Each of a lift's four turning nuts runs in a housing that drops into a 66 mm bore of a 12 mm steel plate; 2,000 housings are needed a year. Heights count from the plate's top. Four M5 threads lie there on a 77 mm circle. A taper bearing's cup, 55 × 13 mm, sits with its foot at −30 and takes up to 4.3 kN downward. A ball bearing, 55 × 13 mm, lies from −50 to −37; its outer ring must slide under a wave spring that works at 2.6 mm height. A 58 × 7 mm shaft seal goes on top, and must stay 3 mm below screw tips that circle at +6, within 27 mm of the axis.

The load presses the housing down onto the plate, so a flange on top carries it and the four screws only hold. Stress is low, so 6061 tube will do. It wastes little in the bore and turns fast.

Spring and bearings leave a shoulder from −34.4 to −30, 4.4 mm thick, between the two seats. Sheared round the 55 mm seat, it sees 4,300 / (π × 55 × 4.4) = 6 MPa. It is open to 48 mm for the spindle.

The cup's seat is 0.04 mm under 55 for a press fit. The ball bearing's is 0.02 mm over, so the spring can move its ring. The seal stops on a step at −4, which puts its top at +3. The flange is 87 mm wide and 6 mm thick, and the body below leaves 5.5 mm of wall round the bearings. Two chuckings do the turning; then four 5.5 mm holes are drilled.

CAD program (FreeCAD, mm):

```python
"""Nut housing."""

import math
import FreeCAD as App
import Part
from FreeCAD import Vector


def sin(degrees):
    return math.sin(math.radians(degrees))


def cos(degrees):
    return math.cos(math.radians(degrees))


def polar(radius, angles):
    return [(radius * cos(a), radius * sin(a)) for a in angles]


DIAGONALS = (45, 135, 225, 315)
BASE_Z = 132
BASE_T = 12
BASE_TOP = BASE_Z + BASE_T
HOUSING_D, HOUSING_L, HOUSING_FLANGE_D, HOUSING_FLANGE_T = 66, 50, 87, 6
HOUSING_SCREWS = polar(38.5, DIAGONALS)
BEARING_OD = 55
BALL_T = 13
CUP_SEAT, BALL_SEAT = BEARING_OD - 0.04, BEARING_OD + 0.02  # P7 and G7: the ball bearing's outer ring slides
WAVE_GAP = 2.6
BALL_Z = BASE_TOP - HOUSING_L
SPACER_T = 7
HOUSING_SHOULDER_D = 48
SEAL_OD, SEAL_T, SEAL_SUNK = 58, 7, 3  # the seal stops on a shoulder, 3 under the tips of the ball nut's screws
TAPER_Z = BALL_Z + BALL_T + SPACER_T


def chamfered(steps):
    """Points (radius, 0, z) of a turned outline from steps (diameter, z) or (diameter, z, chamfer)."""
    corners, points = [Vector(s[0] / 2, 0, s[1]) for s in steps], []
    for k, (step, corner) in enumerate(zip(steps, corners)):
        if len(step) > 2:
            for other in (corners[k - 1], corners[(k + 1) % len(steps)]):
                points.append(corner + (other - corner).normalize() * step[2])
        else:
            points.append(corner)
    return points


def section(steps):
    """Half section of a round piece, ready to revolve about z."""
    points = chamfered(steps)
    return Part.Face(Part.makePolygon(points + [points[0]]))


SEAL_SEAT, WAVE_SEAT = HOUSING_FLANGE_T - SEAL_SUNK - SEAL_T, BALL_T + WAVE_GAP - HOUSING_L
HOUSING_STEPS = [(BALL_SEAT, -HOUSING_L, 0.5), (HOUSING_D - 0.04, -HOUSING_L, 0.8), (HOUSING_D - 0.04, 0), (HOUSING_FLANGE_D, 0), (HOUSING_FLANGE_D, HOUSING_FLANGE_T, 0.5),
                 (SEAL_OD, HOUSING_FLANGE_T, 0.8), (SEAL_OD, SEAL_SEAT), (CUP_SEAT, SEAL_SEAT, 0.5), (CUP_SEAT, TAPER_Z - BASE_TOP),
                 (HOUSING_SHOULDER_D, TAPER_Z - BASE_TOP), (HOUSING_SHOULDER_D, WAVE_SEAT), (BALL_SEAT, WAVE_SEAT)]

housing = section(HOUSING_STEPS).revolve(Vector(0, 0, 0), Vector(0, 0, 1), 360)
for x, y in HOUSING_SCREWS:
    housing = housing.cut(Part.makeCylinder(5.5 / 2, HOUSING_FLANGE_T + 2, Vector(x, y, -1)))

result = housing
Part.show(result)
```
